An ionising nozzle has to be held on the back of a CO2 snow-cleaning head that a robot swings about. Take the head block's rear face and the tool axis as datums.

The block has an arm 20 mm wide that runs out to 66 mm from the axis. In it are two M3 threads, 4.6 mm deep, 33 mm from the axis and 6.5 mm either side of the arm's middle. A round collar, 52 mm across and 14 mm high, sits on the same face, centred on the axis.

The nozzle points straight outward, 30 mm above the face. Its M8 thread runs from 37 to 60 mm from the axis and comes with two nuts, 4 mm high and 13 mm across flats. Its cable leaves at 68 mm. Operators may tug that cable with 30 N in any direction, and nothing may stay bent. The head gets cold and is wiped clean. Yearly need: 800.

The tug sizes this part, since the nozzle itself weighs little. From the screw line to the cable is 35 mm outward and 30 mm up, a lever of 46 mm, so 30 N gives 1,380 N mm. The weakest section is the foot across its two 3.4 mm holes, 13.2 mm of metal. In 2.66 mm sheet the stress there is 89 MPa, under half the yield of 304 stainless. In 1.5 mm sheet it would be about 280 MPa, and the bracket would stay bent.

A laser-cut strip with one bend does the job. Bare stainless has no paint for the nuts to crack.

The foot is as wide as the block's arm and starts 28 mm from the axis, 2 mm clear of the collar. The upright's outer face stands at 46 mm, which leaves full thread for a nut on each side. It is 40 mm high, so the 8.4 mm hole has 5.8 mm of metal above it and at both sides.

The part in OpenSCAD (millimetres):

```openscad
// Lance bracket.

$fn = 96;
eps = 0.1;

SCREW_HOLE = 3.4;

BRACKET_X = 46;
BRACKET_FOOT = 18;
BRACKET_H = 40;
BRACKET_W = 20;
BRACKET_T = 2.66;
BRACKET_R = 2.7;
LANCE_H = 30;
LANCE_HOLE = 8.4;
BRACKET_SCREWS = [[BRACKET_X - 13, 6.5], [BRACKET_X - 13, -6.5]];

function arc(centre, radius, from, to, steps = $fn / 4) =
    [for (i = [0 : steps])
        let (a = from + (to - from) * i / steps)
        centre + radius * [cos(a), sin(a)]];

// A strip of sheet, bent as its side view shows.
module bent(width) {
    rotate([90, 0, 0])
        linear_extrude(height = width, center = true)
            children();
}

module side_view() {
    x = BRACKET_X;
    r = BRACKET_R;
    t = BRACKET_T;
    bend = [x - r - t, r + t];

    polygon(concat(
        [[x - BRACKET_FOOT, 0]],
        arc(bend, r + t, -90, 0),
        [[x, BRACKET_H], [x - t, BRACKET_H]],
        arc(bend, r, 0, -90),
        [[x - BRACKET_FOOT, t]]
    ));
}

module bracket() {
    difference() {
        bent(BRACKET_W) side_view();

        for (p = BRACKET_SCREWS)
            translate([p[0], p[1], -eps])
                cylinder(d = SCREW_HOLE, h = BRACKET_T + 2 * eps);

        translate([BRACKET_X - BRACKET_T - eps, 0, LANCE_H])
            rotate([0, 90, 0])
                cylinder(d = LANCE_HOLE, h = BRACKET_T + 2 * eps);
    }
}

bracket();
```
